A delivery robot's front needs a panel under its cap that hides the frame and lets three sensors look out. Datum: the robot's upright axis at floor level; y forward, z up, in mm.

- Frame: two posts at x ±95, front faces at y 154, M4 threads at z 748.
- Depth camera, 80 wide: lens face centred at y 184, z 901, looking 45° down.
- Two ultrasonic boards at x ±32, z 787, front faces at y 185. Each has two barrels, 16 diameter, 12 long, 26 apart, and screw holes 13 above and below.
- The tower shell in front has an inner radius of 206.2, and 205.2 at its turned-in upper edge. Its U-shaped opening is lowest in the middle, at z 738, and rises to 877 at 50° each side; the panel must run behind its edge.
- The cap's lower edge lies at z = 883 + 0.2y.
- Indoors, visible, wiped daily. 1,500 a year.

The panel is a visible curved skin with many fixing points, and 1,500 a year pay for a mould, so it is ABS with a 3 mm wall, drawn forward.

- The skin has a radius of 203.6, which leaves 1.6 mm behind the turned-in edge of the tower shell. Its lower edge runs about 12 mm below the opening's in the middle, so no gap shows.
- A recess with flared flanks gives the camera a free view down. The camera looks through a 110 × 14 slot in the recess's sloping roof.
- The barrels stand in 16.8 mm holes. Bosses reach back to y 185 for the boards' screws.
- Two wells reach back to the posts at z 748, where the shell hides the screws. Their floors are 3 mm thick.
- The top has no screws. Two bosses rest on the posts at z 860, and two pegs end 0.1 mm short of the shell, which keeps the panel on its rests.

The part in FreeCAD (millimetres):

```python
"""Sensor panel. The bib under the cap, with the camera's recess and the ports of the two ultrasonic pairs."""

import math
import FreeCAD as App
import Part
from FreeCAD import Vector

HEIGHT = 970
RADIUS = 250
WALL, SEAM, DRAFT = 3, 0.6, 1
TOWER_R = 210
CAP_R = 204
COLLAR = [(86, 889), (100, 898), (112, 902), (121, 898), (130, 877), (138, 844), (145, 802), (153, 767), (164, 746), (180, 738)]  # bearing, height
CAP_FOOT = 883
CAP_SLOPE = 11.5
RECESS_SIDE = [(216, 786), (172, 853), (179, 890), (216, 927)]  # y, height
RECESS_TOP, RECESS_BOTTOM = (86, 935), (56, 780)  # half width, height
SLIT_Y, SLIT_Z, SLIT_W, SLIT_H, CAMERA_TILT = 187, 898, 110, 10, 45
RECESS_BLEND, SLIT_NOTCH, SLIT_NOTCH_AT = 5, (10, 5), (55, 11)
SONAR_X, SONAR_Z, SONAR_PITCH, SONAR_D = 32, 787, 26, 16
BOSS_D, BOSS_HOLE = 7, 2.8  # the rests on the posts: cored against sink marks, without screws
SMALL_BOSS_D, SMALL_BOSS_HOLE = 6, 2.3  # for 2.9 thread-forming screws
POST = 20
UPPER_POST_X, UPPER_POST_Y = 95, 144
FRONT_WALL = 3.8
PANEL_SCREW_Z, PANEL_REST_Z, PANEL_WELL_D, PANEL_PEG = 748, 860, 10, (160, 852)
SONAR_Y, SONAR_SCREW_PITCH = 185, 26


def polar(radius, bearing, z=0):
    return Vector(radius * math.sin(math.radians(bearing)), -radius * math.cos(math.radians(bearing)), z)


def tan(angle):
    return math.tan(math.radians(angle))


def both(half):
    """A half outline that ends on the centre line, with its mirror image."""
    return [*half, *((-x, z) for x, z in half[-2::-1])]


def pairs(*places):
    return [(side * x, y) for x, y in places for side in (-1, 1)]


def grid(dx, dy, x=0, y=0):
    return [(x + i * dx / 2, y + j * dy / 2) for j in (-1, 1) for i in (-1, 1)]


def pin(at, way, d, length, taper=0):
    """A round boss or core pin from a point along a direction; it widens by taper degrees."""
    if taper:
        return Part.makeCone(d / 2, d / 2 + length * tan(taper), length, at, way)
    return Part.makeCylinder(d / 2, length, at, way)


def slot(pitch, d):
    """A slot's face in XY, along x, from the distance of its end centres and its width."""
    a, r = pitch / 2, d / 2
    curves = [
        Part.LineSegment(Vector(-a, -r, 0), Vector(a, -r, 0)),
        Part.Arc(Vector(a, -r, 0), Vector(a + r, 0, 0), Vector(a, r, 0)),
        Part.LineSegment(Vector(a, r, 0), Vector(-a, r, 0)),
        Part.Arc(Vector(-a, r, 0), Vector(-a - r, 0, 0), Vector(-a, -r, 0)),
    ]
    return Part.Face(Part.Wire([c.toShape() for c in curves]))


AHEAD = Vector(0, 1, 0)
BEHIND = Vector(0, -1, 0)
RIGHT = Vector(1, 0, 0)
CAP_SEAM = App.Placement(Vector(0, 0, CAP_FOOT), App.Rotation(RIGHT, CAP_SLOPE))
SLIT = App.Placement(Vector(0, SLIT_Y, SLIT_Z), App.Rotation(RIGHT, -90 - CAMERA_TILT))


def drum(radius, z0=150, z1=HEIGHT + 30):
    return Part.makeCylinder(radius, z1 - z0, Vector(0, 0, z0))


def recess(grow=0):
    """The depth camera's recess in the sensor panel, grown by a wall."""
    (top, high), (bottom, low) = RECESS_TOP, RECESS_BOTTOM
    sections = []
    for y, flare in ((160, -8), (220, 18)):
        wide = flare + grow * 1.1
        corners = [(-bottom - wide, low), (bottom + wide, low), (top + wide, high), (-top - wide, high)]
        sections.append(Part.makePolygon([Vector(x, y, z) for x, z in [*corners, corners[0]]]))
    flanks = Part.makeLoft(sections, True, True)
    side = Part.Face(Part.makePolygon([Vector(-RADIUS, y, z) for y, z in [*RECESS_SIDE, RECESS_SIDE[0]]]))
    if grow:
        side = side.makeOffset2D(grow, 2)  # with sharp corners
    part = side.extrude(RIGHT * (2 * RADIUS)).common(flanks)
    return part.makeFillet(4 + grow, [e for e in part.Edges if e.CenterOfMass.y < 205])


def bib(inset=0):
    """The sensor panel's drum with the recess blended into it, less inset."""
    radius = CAP_R - 0.4 - inset
    part = drum(radius, 700 - inset, 950 + inset).cut(recess(inset))
    skin = max(part.Faces, key=lambda f: f.Area)
    rim = [e for e in skin.Edges if e.CenterOfMass.y > 100]
    return part.makeFillet(RECESS_BLEND - inset, rim)


edge = [(polar(CAP_R, b).x + 7, z - 11) for b, z in COLLAR[3:-1]]
outline = both([(edge[0][0] + 8, 915), *edge, (0, COLLAR[-1][1] - 12)])
sonar_bosses, post_face = grid(2 * SONAR_X, SONAR_SCREW_PITCH, y=SONAR_Z), UPPER_POST_Y + POST / 2

part = bib().cut(bib(WALL))

spline = Part.BSplineCurve()
spline.interpolate([Vector(x, 78, z) for x, z in outline])
rest = Part.makePolygon([Vector(x, 78, z) for x, z in (outline[-1], (outline[-1][0], 945), (outline[0][0], 945), outline[0])])
front = Part.Face(Part.Wire([spline.toShape(), *rest.Edges])).extrude(AHEAD * RADIUS)
ears = [pin(Vector(x, 78, z), AHEAD, 28, RADIUS) for x, z in pairs((UPPER_POST_X, PANEL_SCREW_Z), PANEL_PEG)]  # ears behind the front shell
part = part.common(front.multiFuse(ears).removeSplitter())

above = Part.makeBox(4 * RADIUS, 4 * RADIUS, RADIUS, Vector(-2 * RADIUS, -2 * RADIUS, -SEAM))
part = part.cut(above.transformed(CAP_SEAM.toMatrix()))

slit_face = SLIT * App.Placement(Vector(0, 0, 1), App.Rotation())
slit = slot(SLIT_W - SLIT_H - 4, SLIT_H + 4).transformed(slit_face.toMatrix())
part = part.cut(slit.extrude(BEHIND * 7))
for x, y in pairs(SLIT_NOTCH_AT):  # a notch over each end of the slit
    w, h = SLIT_NOTCH
    notch = Part.makePlane(w - 2, h - 2, Vector(x - w / 2 + 1, -y - h / 2 + 1, 0)).makeOffset2D(1)
    part = part.cut(notch.transformed(slit_face.toMatrix()).extrude(BEHIND * 2.8))

for x, z in pairs((SONAR_X, SONAR_Z)):
    place = App.Placement(Vector(x, SONAR_Y, z), App.Rotation(RIGHT, 90))
    port = slot(SONAR_PITCH, SONAR_D + 5).transformed(place.toMatrix()).extrude(AHEAD * 30)
    part = part.cut(port.cut(drum(CAP_R - 1.1)))
part = part.cut([pin(Vector(x + k * SONAR_PITCH / 2, SONAR_Y, SONAR_Z), AHEAD, SONAR_D + 0.8, 30) for x in (-SONAR_X, SONAR_X) for k in (-1, 1)])

for places, y, d, hole in ((pairs((UPPER_POST_X, PANEL_REST_Z)), post_face, BOSS_D, BOSS_HOLE), (sonar_bosses, SONAR_Y, SMALL_BOSS_D, SMALL_BOSS_HOLE)):
    part = part.multiFuse([pin(Vector(x, y, z), AHEAD, d, 35, 0.6).common(drum(CAP_R - 2)) for x, z in places]).removeSplitter()
    part = part.cut([pin(Vector(x, y, z), AHEAD, hole, 35, -0.5).common(drum(CAP_R - WALL)) for x, z in places])

for x, z in pairs((UPPER_POST_X, PANEL_SCREW_Z)):  # screw wells
    part = part.fuse(pin(Vector(x, post_face, z), AHEAD, PANEL_WELL_D + 5, 35, DRAFT).common(drum(CAP_R - 2))).removeSplitter()
    part = part.cut([pin(Vector(x, post_face + WALL, z), AHEAD, PANEL_WELL_D, 35, DRAFT), pin(Vector(x, post_face, z), AHEAD, 5, WALL)])

for x, z in pairs(PANEL_PEG):  # pegs by which the front shell keeps the panel's top on its rests
    peg = pin(Vector(x, 105, z), AHEAD, 4.4, 30, -DRAFT).common(drum(TOWER_R - FRONT_WALL - 0.1))
    part = part.fuse(peg.cut(drum(CAP_R - 2))).removeSplitter()

result = part
Part.show(result)
```
